Background: the third of four reductions in a small wheel drive, running in grease in a closed case.
- Turns freely on a fixed 2 mm steel pin. Heights are along the pin from this gear's lower end.
- Room on the pin: from -0.2, where another gear ends, to 8.0, where the cover begins.
- Driven by a 12-tooth acetal pinion, module 0.5, profile shift +0.3, at 13.05 mm centres, with teeth from -1 to 3. Reduction 10 to 3.
- Drives a 36-tooth acetal gear, module 0.6, shift -0.3, at 14.44 mm centres, with teeth from 4 to 7.8. Reduction 3 to 1.
- All teeth have a 20 degree pressure angle.
- Output gear: 60 rpm, 0.2 N m at peak.
- It should run quietly. 120,000 a year.

The two ratios fix the teeth: 40 on the wheel, 12 on the pinion. Both neighbours are acetal, so this gear is moulded in PA6, which runs more quietly against it than acetal on acetal.

The pinion carries the load. A third of 0.2 N m on a 3.6 mm pitch radius is 18.5 N; over 3.8 mm of engaged face at module 0.6, with a form factor near 0.3, that is 27 MPa. Twelve teeth would be undercut at the root, so they are shifted outward by 0.3, and the wheel's teeth inward to suit its own pinion.

The wheel is 3 mm wide and the pinion runs on to 7.8, which leaves 0.2 mm below the cover. A ring-shaped recess, 1 mm deep, thins the web so that the blank cools evenly and stays round. The bore is 2.15 mm, chamfered at the wheel's end to find the pin.

The model, in FreeCAD:

```python
"""Third gear."""

import math
import FreeCAD as App
import Part
from FreeCAD import Vector

MODULE, PINION_TEETH, GEAR_TEETH = 0.5, 12, 40
FINAL_MODULE = 0.6
SHIFT, BACKLASH = 0.3, 0.04
GEAR_FACE = 3
GEAR_LONG = 7.8
PIN_D = 2


def polar(r, angle):
    return Vector(r * math.cos(math.radians(angle)), r * math.sin(math.radians(angle)), 0)


def gear_outline(teeth, module, shift):
    """Involute teeth of 20 degrees, the first on +x; an arc through three of its points forms each flank."""
    pitch, pressure = module * teeth / 2, math.radians(20)
    base = pitch * math.cos(pressure)
    root = pitch + module * (shift - 1.25)
    tip = pitch + module * (shift + 1 - 0.1 * (shift > 0))
    thick = module * (math.pi / 2 + 2 * shift * math.tan(pressure)) - BACKLASH

    def involute(angle):
        return math.tan(angle) - angle

    def half(r):
        return math.degrees(thick / (2 * pitch) + involute(pressure) - involute(math.acos(min(base / r, 1))))

    radii = [max(base, root), (max(base, root) + tip) / 2, tip]
    edges = []
    for k in range(teeth):
        middle = 360 * k / teeth
        rising = [polar(r, middle - half(r)) for r in radii]
        falling = [polar(r, middle + half(r)) for r in reversed(radii)]
        root_start = polar(root, middle - half(root))
        root_end = polar(root, middle + half(root))
        next_root = polar(root, 360 * (k + 1) / teeth - half(root))
        if base > root:
            edges.append(Part.LineSegment(root_start, rising[0]).toShape())
        edges.append(Part.Arc(*rising).toShape())
        edges.append(Part.LineSegment(rising[-1], falling[0]).toShape())
        edges.append(Part.Arc(*falling).toShape())
        if base > root:
            edges.append(Part.LineSegment(falling[-1], root_end).toShape())
        edges.append(Part.LineSegment(root_end, next_root).toShape())
    return Part.Face(Part.Wire(edges))


def pad(face, z0, z1):
    return face.translated(Vector(0, 0, z0)).extrude(Vector(0, 0, z1 - z0))


wheel = pad(gear_outline(GEAR_TEETH, MODULE, -SHIFT), 0, GEAR_FACE)
pinion = pad(gear_outline(PINION_TEETH, FINAL_MODULE, SHIFT), GEAR_FACE, GEAR_LONG)
gear = wheel.fuse(pinion).removeSplitter()

# Ring pocket in the gear's face, narrowing downwards by 10 degrees
depth = 1
draft = depth * math.tan(math.radians(10))
top, down = Vector(0, 0, GEAR_FACE), Vector(0, 0, -1)
outer = Part.makeCone(15.6 / 2, 15.6 / 2 - draft, depth, top, down)
inner = Part.makeCone(9.4 / 2, 9.4 / 2 + draft, depth, top, down)
gear = gear.cut(outer.cut(inner))

# Pin hole, with a chamfer at its lower mouth
pin_r = (PIN_D + 0.15) / 2
lead_in = 0.4
gear = gear.cut(Part.makeCylinder(pin_r, GEAR_LONG))
gear = gear.cut(Part.makeCone(pin_r + lead_in * math.tan(math.radians(30)), pin_r, lead_in))

result = gear
Part.show(result)
```
